- Job: at the upper end of a stair climber's left track, tie the outer bearing plate of the drive shaft to the frame and close the end of the frame beam.
- Datum: drive shaft axis; a runs down the sloping beam, u square to it and away from the ground run, t outward from the track's middle.
- Beam: 80 wide, 40 high, 2 wall; it ends at a = 58, from u = −18 to 22.
- Inner frame plate: its face is at t = −40; its motor bore, 38.3 wide, is centred on the shaft axis.
- Bearing plate: 12 thick, removable, inner face at t = 46; it reaches to a = 63, from u = −31 to 36. Its two countersunk M8 × 25 screws sit at a = 50, u = −19 and 9.
- A plastic belt guide's tongue, 60 wide, lies with its back at u = −26 and needs support there.
- The pulley turns at radius 37.5.
- Load: up to 2 kN across the shaft at the bearing plate.
- 300 a year; splashing water.

One piece has to span from the inner plate to the bearing plate, so it is a plain bar 86 mm long, from t = −40 to 46. It is sawn from 50 × 16 mm S355 flat, 1 mm over length, and welds to beam and plate; the outer end is then milled to t = 46.

With its lower face at the beam, the 16 mm thickness runs from a = 42 to 58 and clears the pulley by 4.5 mm. The 50 mm width reaches 8 mm below the beam, down to the tongue's back, and 2 mm above it.

The bearing plate must come off, so the outer end has two blind M8 threads, 17 mm deep and 28 mm apart. The 2 kN acts 50 mm from the bar's middle: 100 Nm, or 3.6 kN across each screw; with its 1 kN share of the load, at right angles to that, 3.7 kN. The 16 mm bar leaves 4 mm beside each thread, and the lower thread has 3.1 mm below it. Milling and tapping follow welding, in a jig centred on the motor bore and square to its axis, so weld pull neither shifts nor tips the bearing. A seat 0.05 mm out across its 16 mm would tip it by 11 minutes of arc, more than a deep-groove ball bearing takes.

The part in CadQuery (millimetres):

```python
"""End block left. The origin is at a = 50, u = -1.1, t = 0; x runs along a, y along u and z against t."""

from math import pi
import cadquery as cq

BELT_PITCH = 8
BELT_TOOTH = 3.4
BELT_CORD = 0.7
PULLEY_TEETH = 30
PITCH_R = PULLEY_TEETH * BELT_PITCH / (2 * pi)
PULLEY_R = round(PITCH_R - BELT_CORD, 1)
ROOT_R = PULLEY_R - BELT_TOOTH
BEAM_HALF = 40
PLATE = 6
UNIT_HALF = BEAM_HALF + PLATE
GUIDE_REBATE = 8
SHORT_GUIDE_THICK = 16
NOSE_BEAM_UP = SHORT_GUIDE_THICK - ROOT_R
BLOCK_THICK, BLOCK_WIDTH, BLOCK_SCREWS = 16, 50, (-19, 9)
BLOCK_UP = NOSE_BEAM_UP - GUIDE_REBATE + BLOCK_WIDTH / 2
THREADS = {3: (0.5, 3.4, 2), 4: (0.7, 4.5, 2.5), 5: (0.8, 5.5, 3), 6: (1, 6.6, 4), 8: (1.25, 9, 5), 10: (1.5, 11, 6)}


def tap(body, points, thread, depth):
    """Blind tapped holes, drilled three pitches deeper."""
    pitch = THREADS[thread][0]
    core = round(thread - pitch, 1)
    drilled = depth + 3 * pitch
    hole = (
        cq.Workplane("XZ")
        .polyline([
            (0, 0),
            (thread / 2, 0),
            (thread / 2, -depth),
            (core / 2, -depth),
            (core / 2, -drilled),
            (0, -drilled - 0.3 * core),
        ])
        .close()
        .revolve(360, (0, 0), (0, 1))
    )
    for p in points:
        body = body.cut(hole.translate(p))
    return body


def make_end_block_right():
    """Closes the nose beam, carries the bearing plate and backs the short guide's tongue"""
    bar = (
        cq.Workplane("XY", origin=(0, 0, -BEAM_HALF))
        .rect(BLOCK_THICK, BLOCK_WIDTH)
        .extrude(BEAM_HALF + UNIT_HALF)
    )
    return tap(bar, [(0, up - BLOCK_UP, UNIT_HALF) for up in BLOCK_SCREWS], 8, 17)


part = make_end_block_right()

result = part.mirror("XY")
```
